This upright wall of a rope hoist's frame carries reducer and motor. Sizes in mm from the drum's axis:

- Reducer: 86 pilot, entering from outside; four M6 screws at ±47 both ways; peak torque 176 N m.
- Top plate, 98 above: three M8 screws at -72, 0 and 72; two 6 mm dowels at ±36. They align the drum with its far bearing.
- Bottom plate, 148 below: two M6 screws at ±55.
- Tie rod to the far wall: M6 screw, 77.5 to the left, seen from the drum.
- Cover posts: M6 at ±92, 72 up and at ±62, 115 down.
- Circuit board outside: M3 at ±45, 67 and 127 down.
- Leads and cooling air must pass through. Covers leave 260 across.

200 a year; keep it light, since the operator pushes it.

Alignment and low mass lead to 6061-T6 plate, milled, with the 86 mm reducer seat bored through and chamfered on the side where the reducer enters.

The thickness comes from the edges. An M8 thread in the top edge of a 15 mm plate keeps 3.5 mm of metal on each side. The same 15 mm gives the reducer's M6 screws 2.5 diameters of thread in aluminium. At peak torque each sees only 176 / (4 x 0.0665) = 660 N sideways.

The outline is 224 mm wide and narrows towards the bottom. Three 28 mm holes pass the leads, and a 64 x 24 mm slot low down passes air.

The dowel holes are reamed with the top plate clamped on and the seats in line, so the drum's alignment doesn't depend on separate setups. Threads are cut in a jig.

CAD program (CadQuery, mm):

```python
"""Motor plate, seen from the drum: y is up, and z = 0 is the outer face, where the reducer enters."""

import cadquery as cq

SIDES = (-1, 1)
PITCH = {3: 0.5, 4: 0.7, 5: 0.8, 6: 1, 8: 1.25, 10: 1.5, 12: 1.75, 16: 2}  # ISO 261 coarse
CLEAR = {3: 3.4, 4: 4.5, 5: 5.5, 6: 6.6, 8: 9, 10: 11, 12: 13.5, 16: 17.5}  # ISO 273 medium
EDGE = 0.5  # chamfer on the reducer's seat


def corners(x, y):
    return [(i * x, j * y) for j in SIDES for i in SIDES]


def mirrored(half):
    """A whole outline from its right half, given from the bottom up."""
    return [*half, *[(-x, y) for x, y in half[::-1]]]


PLATE_T = 15
PLATE_TOP = 98
PLATE_LOW = -148
PLATE_OUTLINE = mirrored([(78, PLATE_LOW), (112, -88), (112, 80), (102, PLATE_TOP)])
POWER_WAY, SIGNAL_WAY, WAY_D, AIR_WAY = (84, 42), (80, -66), 28, (-118, 64, 24)
REDUCER_PILOT = 86
REDUCER_BOLTS = 47
TOP_SCREWS_X, TOP_DOWELS_X, BOTTOM_SCREWS_X = (-72, 0, 72), (-36, 36), (-55, 55)
STANDOFFS = [(-92, 72), (92, 72), (-62, -115), (62, -115)]
KEEPER_X = -77.5
CONTROL_AT = (0, -97, 0)
CONTROL_FEET = corners(45, 30)


def blind_holes(mouths, d, depth, pitch=0):
    """Blind holes into the workplane's +z at its points: tapped if a pitch is given, else reamed."""
    profile = [(0, 0), (d / 2, 0), (d / 2, depth)]
    if pitch:
        # the drill that starts a tapped hole is narrower and goes deeper
        d = round(d - pitch, 1)
        profile += [(d / 2, depth), (d / 2, depth + 3 * pitch)]
        depth += 3 * pitch
    profile.append((0, depth + 0.3 * d))
    tool = cq.Workplane("XZ").polyline(profile).close().revolve(360, (0, 0), (0, 1)).val()
    return mouths.eachpoint(lambda loc: tool.moved(loc), True)


# outline and the reducer's seat
plate = (
    cq.Workplane("XY")
    .polyline(PLATE_OUTLINE)
    .close()
    .extrude(PLATE_T)
    .edges("|Z")
    .fillet(4)
    .faces(">Z")
    .workplane(origin=(0, 0, 0))
    .hole(REDUCER_PILOT)
    .faces("<Z")
    .edges(cq.selectors.RadiusNthSelector(-1))
    .chamfer(EDGE)
)

# ways for cables and air
plate = (
    plate.faces(">Z")
    .workplane(origin=(0, 0, 0))
    .pushPoints([POWER_WAY, (-POWER_WAY[0], POWER_WAY[1]), SIGNAL_WAY])
    .hole(WAY_D)
    .faces(">Z")
    .workplane(origin=(0, AIR_WAY[0], 0))
    .slot2D(*AIR_WAY[1:])
    .cutThruAll()
)

# through holes: standoffs and reducer bolts (M6), and the keeper's tie
plate = (
    plate.faces(">Z")
    .workplane(origin=(0, 0, 0))
    .pushPoints(STANDOFFS + corners(REDUCER_BOLTS, REDUCER_BOLTS))
    .hole(6)
    .faces(">Z")
    .workplane(origin=(0, 0, 0))
    .pushPoints([(KEEPER_X, 0)])
    .hole(CLEAR[6])
)

# blind holes in the top and bottom edges, and for the control's feet
top = cq.Workplane("XZ", origin=(0, PLATE_TOP, PLATE_T / 2))
bottom = cq.Workplane("ZX", origin=(0, PLATE_LOW, PLATE_T / 2))
control = cq.Workplane("XY", origin=CONTROL_AT)
plate = (
    plate.cut(blind_holes(top.pushPoints([(x, 0) for x in TOP_SCREWS_X]), 8, 21, PITCH[8]))
    .cut(blind_holes(top.pushPoints([(x, 0) for x in TOP_DOWELS_X]), 6, 12))
    .cut(blind_holes(bottom.pushPoints([(0, x) for x in BOTTOM_SCREWS_X]), 6, 14, PITCH[6]))
    .cut(blind_holes(control.pushPoints(CONTROL_FEET), 3, 8, PITCH[3]))
)

result = plate
```
